Two of these close a gate valve, back to back in a carrier, each against its own seat. Depths run back from the sealing face, along its axis.

- Seat: a flat steel ring from 82 to 92 mm diameter. Seal on it, metal to metal, at 17.6 bar.
- A loose thrust piece pushes from behind with 42 kN. It is 20 mm in diameter, with a dome of 12.5 mm radius centred 31.1 mm deep. The disc must rock on it to lie flat.
- Carrier: a wall from 14.5 to 19.5 mm deep has a 34 mm hole, crossed by a 43 × 26 mm slot. Behind it is a 42 mm round chamber. Part open, flow pulls the disc away from the carrier with up to 9.5 kN.
- A 4 mm pin in the chamber, its tip 17.9 mm from the axis, can stop rotation.
- Stay within 25 mm of depth.
- Water, oil, steam at 150 °C.
- Yearly need: 4,000.

The hardest-worked spot is the back, where 42 kN enters through a small dome. A ball cup of the same 12.5 mm radius spreads it and lets the disc rock. An 8 mm relief keeps the dome off the cup's centre, so the load rests on π × (10² − 4²) = 264 mm², or 160 MPa. That calls for hardened steel, and the media for a stainless one: 420.

A wide plate with a narrow hub would waste much of a solid bar, so the blank is forged, then turned, hardened and lapped.

The plate is 96 mm across and 14 mm thick. Its face is dished 1.5 mm, which leaves a band from 78 to 94 mm to lap. The band overlaps the seat on both sides.

The 33.4 mm hub is loose in the carrier's hole. Two ears, 41 mm across and 25 wide, pass the slot and lock after a quarter turn. They shear at about 9,500 / (2 × 25 × 4.5) = 42 MPa. A notch in each ear takes the pin.

The model, in build123d:

```python
"""Disc. Two ears lock behind the carrier's lip with a quarter turn, and a ball cup takes the thrust piece."""

from math import cos, radians
from build123d import *

BORE = 80
SEAT_X = 27
SEAT_ANGLE = 5
DISC_D, DISC_T, HUB_D, HUB_END, EAR_D, EAR_W, EAR_FROM = 96, 14, 33.4, 24.5, 41, 25, 20
THRUST_L = 17
THRUST_DOME = 12.5
BALL_DEPTH = (SEAT_X + THRUST_DOME - THRUST_L / 2) / cos(radians(SEAT_ANGLE))  # of the centre that a disc rocks about
CUT = Mode.SUBTRACT
DOWN = (Align.CENTER, Align.CENTER, Align.MAX)


def level(z, way=1):
    return Plane((0, 0, z), (1, 0, 0), (0, 0, way))


def spin(profile, plane=Plane.XY, mode=Mode.ADD):
    """Revolves (radius, height) corners about the plane's normal; a third number rounds that corner."""
    with BuildSketch(Plane(plane.location * Plane.XZ.location)) as section:
        Polygon(*[p[:2] for p in profile], align=None)
        for r, z, radius in (p for p in profile if len(p) == 3):
            fillet(section.vertices().sort_by_distance((r, z, 0))[0], radius)
    revolve(section.sketch, Axis(plane.origin, plane.z_dir), mode=mode)


def holes(plane, places, d, depth):
    with Locations(plane), Locations(*places):
        Cylinder(d / 2, depth, align=DOWN, mode=CUT)


DISC_EARS = [(EAR_D / 2 - 0.5, -HUB_END), (EAR_D / 2, 0.5 - HUB_END)]
DISC_RIM = [(DISC_D / 2 - 1, -DISC_T), (DISC_D / 2, 1 - DISC_T), (DISC_D / 2, -1), (DISC_D / 2 - 1, 0)]
DISC_DISH = [(BORE / 2 - 1, 0), (BORE / 2 - 5, -1.5), (0, -1.5)]
CUP_RELIEF, NOTCH_D, EAR_NOTCHES = (8, -18), 6, [(0, 20), (0, -20)]  # the relief's diameter and floor

with BuildPart() as disc:
    spin([(0, -HUB_END), *DISC_EARS, (EAR_D / 2, -EAR_FROM), (HUB_D / 2, -EAR_FROM), (HUB_D / 2, -DISC_T), *DISC_RIM, *DISC_DISH])
    with Locations((0, 0, -BALL_DEPTH)):
        Sphere(THRUST_DOME, mode=CUT)
    holes(level(CUP_RELIEF[1]), [(0, 0)], CUP_RELIEF[0], HUB_END)
    with BuildSketch(level(-EAR_FROM)):
        with GridLocations(EAR_W + 10, 1, 2, 1):
            Rectangle(10, EAR_D)
        with Locations(*EAR_NOTCHES):
            Circle(NOTCH_D / 2)
    extrude(amount=EAR_FROM - HUB_END, mode=CUT)

result = disc.part
```
